The motor controller of an outdoor rollator needs a splash-proof box, open at the top for a screwed lid with a 2 mm sealing cord. Five a year.

It stands on a flat tray; its centre there is the datum, and its length lies across the rollator. Four 3.5 mm tapping screws come up through the tray at ±81.5 mm across and ±46.5 mm along. Inside go a 120 × 92 mm circuit board, with screws on 112 × 84 mm, and a 24 × 30 mm radio receiver beside its left end. M12 cable glands are needed 29 mm up: two facing rearward at ±58 mm, three on the left end 24 mm apart, and one on the right end. A buzzer needs a sound opening in the front; a 12 mm acoustic vent membrane, stuck over it from inside, lets the sound out and keeps water from coming in.

Box and tray rise together between two cross members, 60 mm ahead of the datum and 59.5 mm behind it.

Six gland holes, posts, a seal groove and screw bosses in one piece, five times a year: that suits printing in PA12 powder, with no tool.

The body is 170 × 100 × 52 mm with 2.5 mm walls. The board sits 7 mm right of centre on posts that end 10 mm above the tray, which leaves the left end for the receiver.

No screw may pierce the sealed room. The room's corners are cut off by 13 mm, and the corner screws run outside it; one pilot hole in each serves tray and lid. A rim 8.5 mm wide carries the seal groove, 2.6 mm wide and 1.5 mm deep, so the cord is squeezed by a quarter. Six ears under the rim add lid screws, to keep the lid from bowing between the corners.

Over the rim the box measures 117 mm along the rollator and passes the cross members with at least 1 mm at each side.

The model, in CadQuery:

```python
"""Control box."""

import math

import cadquery as cq

SIDES = (-1, 1)  # left, right
PILOT_SMALL = 2.4
PILOT = 2.8
BOX_LENGTH = 170
BOX_WIDTH = 100
BOX_HEIGHT = 52
BOX_WALL = 2.5
BOX_CUT = 13
BOX_CORNER = 3.5
BOX_FLANGE = 8.5
BOX_RIM = 5
SEAL_AT = 3
SEAL_GROOVE = (2.6, 1.5)
EAR_WIDTH, EAR_DEPTH, EAR_PITCH = 7.4, 12, 56  # six ears under the flange: with the corners' four, the lid's screws stand one pitch apart at most
BOARD_X = 7
BOARD_Z = 10
BOARD_SCREWS = (112, 84)
PORT_Z = 29
PORT_PITCH = 24
MOTOR_LEAD_Y = 58
GLAND_HOLE = 12.2
SOUND_X = -4
SOUND_HOLE = 6
X, Y = cq.Vector(1, 0, 0), cq.Vector(0, 1, 0)


def grid(size):
    return [(i * size[0] / 2, k * size[1] / 2) for i in SIDES for k in SIDES]


BOX_SCREWS = grid((BOX_LENGTH - 2 * BOX_CORNER, BOX_WIDTH - 2 * BOX_CORNER))
BOX_EARS = grid((EAR_PITCH, BOX_WIDTH + 2 * BOX_FLANGE - EAR_WIDTH)) + [(s * (BOX_LENGTH / 2 + BOX_FLANGE - EAR_WIDTH / 2), 0) for s in SIDES]
LID_SCREWS = BOX_SCREWS + BOX_EARS


def level(z):
    return cq.Workplane("XY", origin=(0, 0, z))


BOARD_POSTS = [(BOARD_X + x, y) for x, y in grid(BOARD_SCREWS)]
PORTS = {"left motor": (cq.Vector(-MOTOR_LEAD_Y, -BOX_WIDTH / 2, PORT_Z), -Y), "right motor": (cq.Vector(MOTOR_LEAD_Y, -BOX_WIDTH / 2, PORT_Z), -Y),
         "minus": (cq.Vector(-BOX_LENGTH / 2, -PORT_PITCH, PORT_Z), -X), "plus": (cq.Vector(-BOX_LENGTH / 2, 0, PORT_Z), -X),
         "left brake": (cq.Vector(-BOX_LENGTH / 2, PORT_PITCH, PORT_Z), -X), "hand control": (cq.Vector(BOX_LENGTH / 2, 0, PORT_Z), X)}  # on the outside, and the way out


def box_room(z, height, grow=0):
    """The inside of the control box, whose cut corners leave the screws outside the seal; its outline grown evenly all round."""
    return (
        level(z)
        .rect(BOX_LENGTH - 2 * BOX_WALL + 2 * grow, BOX_WIDTH - 2 * BOX_WALL + 2 * grow)
        .extrude(height)
        .edges("|Z").chamfer(BOX_CUT + grow * (2 - math.sqrt(2)))
        .edges("|Z").fillet(5 + grow)
    )


def wall_hole(at, way, diameter):
    """A hole through the wall, from its outside at that point; way points out."""
    return cq.Workplane(cq.Plane(origin=at, normal=way)).circle(diameter / 2).extrude(-BOX_WALL)


body = level(0).rect(BOX_LENGTH, BOX_WIDTH).extrude(BOX_HEIGHT).edges("|Z").fillet(BOX_CORNER)
flange = (
    level(BOX_HEIGHT)
    .rect(BOX_LENGTH + 2 * BOX_FLANGE, BOX_WIDTH + 2 * BOX_FLANGE)
    .extrude(-BOX_RIM)
    .edges("|Z").fillet(BOX_CORNER + BOX_FLANGE)
)
side_ears = (
    level(BOX_HEIGHT)
    .pushPoints([(s * EAR_PITCH / 2, 0) for s in SIDES])
    .slot2D(BOX_WIDTH + 2 * BOX_FLANGE, EAR_WIDTH, 90)
    .extrude(-EAR_DEPTH)
)
end_ears = level(BOX_HEIGHT).slot2D(BOX_LENGTH + 2 * BOX_FLANGE, EAR_WIDTH).extrude(-EAR_DEPTH)
piece = body.union(flange).union(side_ears).union(end_ears)

piece = piece.cut(box_room(BOX_WALL, BOX_HEIGHT))
groove_width, groove_depth = SEAL_GROOVE
groove = box_room(BOX_HEIGHT - groove_depth, groove_depth, SEAL_AT + groove_width / 2).cut(
    box_room(BOX_HEIGHT - groove_depth, groove_depth, SEAL_AT - groove_width / 2)
)
piece = piece.cut(groove)
piece = piece.cut(level(0).pushPoints(LID_SCREWS).circle(PILOT / 2).extrude(BOX_HEIGHT))

piece = piece.union(level(0).pushPoints(BOARD_POSTS).circle(7 / 2).extrude(BOARD_Z))
piece = piece.cut(level(BOARD_Z).pushPoints(BOARD_POSTS).circle(PILOT_SMALL / 2).extrude(-(BOARD_Z - 1.5)))

for at, way in PORTS.values():
    piece = piece.cut(wall_hole(at, way, GLAND_HOLE))
piece = piece.cut(wall_hole(cq.Vector(SOUND_X, BOX_WIDTH / 2, PORT_Z), Y, SOUND_HOLE))

result = piece
```
